Two side plates hold the jaws of a gripper between them, 20.4 mm apart. This is the lower one, on which the head is assembled. Datum: the grip axis, at the plate's rear face; heights count outward from its inner face.

- Grip cylinder, behind: M5 screws at 17 mm to each side, 6.8 mm high, from 9 × 7 mm counterbores.
- Jaw pivots: 6 mm pins, 32 mm long, 57.5 mm ahead and 11 mm to each side. One alone can load this plate with 920 N.
- A spacer tube, 7 mm across and 22.4 mm long, on the axis at 57.5 mm, with an M4 screw through it from the other plate.
- A sliding shoe, 30 × 15.86 mm, corners R4.5, reaching from 0.2 to 7.7 mm high. Open, its rear end is 7 mm ahead. It moves 8.4 mm forward, must stop there, and presses sideways with 518 N.

The plate may reach 70 mm ahead. 200 a year.

I mill it from 6061 plate, 64.5 × 45 × 12 mm, and anodise it. The thickness follows from the shoe: its groove is 7.9 mm deep, which leaves 0.2 mm over the shoe and a 4.1 mm floor. The groove is 16 mm wide, has the shoe's own corner radius, and ends 45.4 mm ahead, exactly where the shoe must stop. Behind the open shoe it has 2.5 mm to spare, so the plate can be slid back onto the cylinder with the shoe in place.

For that, two pilots stand 1.5 mm out of the rear face round the M5 threads and enter the cylinder's counterbores.

The pivot holes are blind and reamed 6 mm deep, so the pins can't fall through; 920 N on some 6 × 5 mm, after the chamfers, is about 31 MPa. The spacer stands in a seat 1 mm deep over an M4 thread. Four more M5 threads, on a 34 mm square, go right through. The front corners are R10.

CAD program (build123d, mm):

```python
"""Lower cheek."""

from math import radians, tan
from build123d import *

LEAD_IN = 0.3
DRILL_POINT = 140
G18 = 9.728  # G1/8 to ISO 228
PITCH = {2.5: 0.45, 3: 0.5, 4: 0.7, 5: 0.8, 6: 1, 8: 1.25, G18: 0.907}
TAP_DRILL = {3: 2.5, 4: 3.3, 5: 4.2, 6: 5, 8: 6.8, G18: 8.8}
TAP_RUN_OUT = 1.6  # pitches of drilled hole under a thread
REAM_STOCK = 0.2
REAM_RUN_OUT = 0.6
BODY = 45
BOLT_SQUARE = 34
ROD_OUT = 7
PILOT_D = 8.8
PILOT_L = 1.5
CHEEK_L = 64.5
CHEEK_T = 12
CHEEK_GAP = 20.4
CHEEK_R = 10
CHEEK_CHAMFER = 2
CHEEK_SEAM = 0.4
PLATE_X = -32.5
CHEEK_THREAD = 10.3
SPACER_SEAT_D = 7.1
SPACER_SEAT = 1
PIVOT_X = -57.5
PIVOT_Y = 11
PIN_D = 6  # H7 seats in the cheeks, blind in both
PIVOT_SEAT = 6
GRIP_TRAVEL = 8.4  # the shoes land in their grooves as the teeth meet, so empty jaws don't crush them
SHOE_L = 30
SHOE_T = 7.5
SHOE_R = 4.5
SHOE_LIFT = 0.2  # under the shoe and over it
SHOE_GROOVE_W = 16
SHOE_GROOVE_REAR = 2.5  # room behind the shoe, to slide the lower cheek onto its pilots
SHOE_GROOVE_L = SHOE_GROOVE_REAR + SHOE_L + GRIP_TRAVEL
SHOE_GROOVE_X = SHOE_GROOVE_REAR - ROD_OUT - SHOE_GROOVE_L / 2
SHOE_GROOVE = SHOE_T + 2 * SHOE_LIFT
BOLTS = [(a * BOLT_SQUARE / 2, b * BOLT_SQUARE / 2) for a, b in ((1, 1), (-1, 1), (-1, -1), (1, -1))]
CHEEK_HOLES = [(PLATE_X + x, y) for x, y in BOLTS]
PIVOTS = [(PIVOT_X, PIVOT_Y), (PIVOT_X, -PIVOT_Y)]
CHEEK_SCREWS = [(0, side * BOLT_SQUARE / 2, (BOLT_SQUARE - CHEEK_GAP) / 2) for side in (1, -1)]


def revolved(*corners):
    """A solid of revolution about Z from its (diameter, z) corners."""
    with BuildPart() as solid:
        with BuildSketch(Plane.XZ):
            with BuildLine():
                Polyline([(d / 2, z) for d, z in corners], close=True)
            make_face()
        revolve(axis=Axis.Z)
    return solid.part


def mouth(d, lead=LEAD_IN):
    return (0, 0), (d + 2 * lead, 0), (d, -lead)


def drill_end(d, depth, point=DRILL_POINT):
    return (d, -depth), (0, -depth - d / 2 / tan(radians(point / 2)))


def drilled_depth(d, thread):
    return thread + TAP_RUN_OUT * PITCH[d]


def flat_hole(d, depth):
    """A hole with a lead-in and a flat floor, or a through hole; like the others it goes down Z."""
    return revolved(*mouth(d), (d, -depth), (0, -depth))


def through_hole(d, depth, lead=LEAD_IN):
    """A through hole with a lead-in at each end."""
    return revolved(*mouth(d, lead), (d, lead - depth), (d + 2 * lead, -depth), (0, -depth))


def tapped_hole(d, thread, point=DRILL_POINT):
    return revolved(*mouth(d), (d, -thread), (TAP_DRILL[d], -thread), *drill_end(TAP_DRILL[d], drilled_depth(d, thread), point))


def reamed_hole(d, depth):
    drill = round(d - REAM_STOCK, 1)
    return revolved(*mouth(d), (d, -depth), (drill, -depth), *drill_end(drill, depth + REAM_RUN_OUT))


def pilot():
    return revolved((0, 0), (PILOT_D, 0), (PILOT_D, PILOT_L - LEAD_IN), (PILOT_D - 2 * LEAD_IN, PILOT_L), (0, PILOT_L))


def facing(origin, outward):
    """The place of a hole or a screw head on a face that looks that way."""
    return Location(Plane(origin, z_dir=outward))


def cheek_outline(rear=0):
    with BuildSketch() as outline:
        with Locations((rear, 0)):
            Rectangle(CHEEK_L + rear, BODY, align=(Align.MAX, Align.CENTER))
        fillet(outline.vertices().group_by(Axis.X)[0], CHEEK_R)
    return outline.sketch


def shoe_groove():
    with BuildSketch() as groove, Locations((SHOE_GROOVE_X, 0)):
        RectangleRounded(SHOE_GROOVE_L, SHOE_GROOVE_W, SHOE_R)
    return groove.sketch


def cheek(rear):
    """The threads for the head screws begin at x = rear, on pilots if that lies behind the rear face."""
    with BuildPart() as part:
        extrude(cheek_outline(), CHEEK_T)
        chamfer(part.faces().sort_by(Axis.Z)[-1].edges().sort_by(Axis.X)[:-1], CHEEK_CHAMFER)
        chamfer(part.faces().sort_by(Axis.X)[-1].edges(), CHEEK_SEAM)
        extrude(shoe_groove(), SHOE_GROOVE, mode=Mode.SUBTRACT)
        chamfer(part.faces().sort_by(Axis.Z)[0].inner_wires()[0].edges(), LEAD_IN)
        with Locations(*[(x, y, CHEEK_T) for x, y in CHEEK_HOLES]):
            add(through_hole(5, CHEEK_T), mode=Mode.SUBTRACT)
        with Locations(*[facing((x, y, 0), (0, 0, -1)) for x, y in PIVOTS]):
            add(reamed_hole(PIN_D, PIVOT_SEAT), mode=Mode.SUBTRACT)
        with Locations(facing((PIVOT_X, 0, 0), (0, 0, -1))):
            add(flat_hole(SPACER_SEAT_D, SPACER_SEAT), mode=Mode.SUBTRACT)
        with Locations(*[facing(at, (1, 0, 0)) for at in CHEEK_SCREWS]):
            if rear:
                add(pilot())
            with Locations((0, 0, rear)):
                add(tapped_hole(5, CHEEK_THREAD + rear, 180), mode=Mode.SUBTRACT)
    return part.part


with BuildPart() as part:
    add(cheek(PILOT_L))
    with Locations(facing((PIVOT_X, 0, SPACER_SEAT), (0, 0, -1))):
        add(flat_hole(4, CHEEK_T), mode=Mode.SUBTRACT)

result = part.part
```
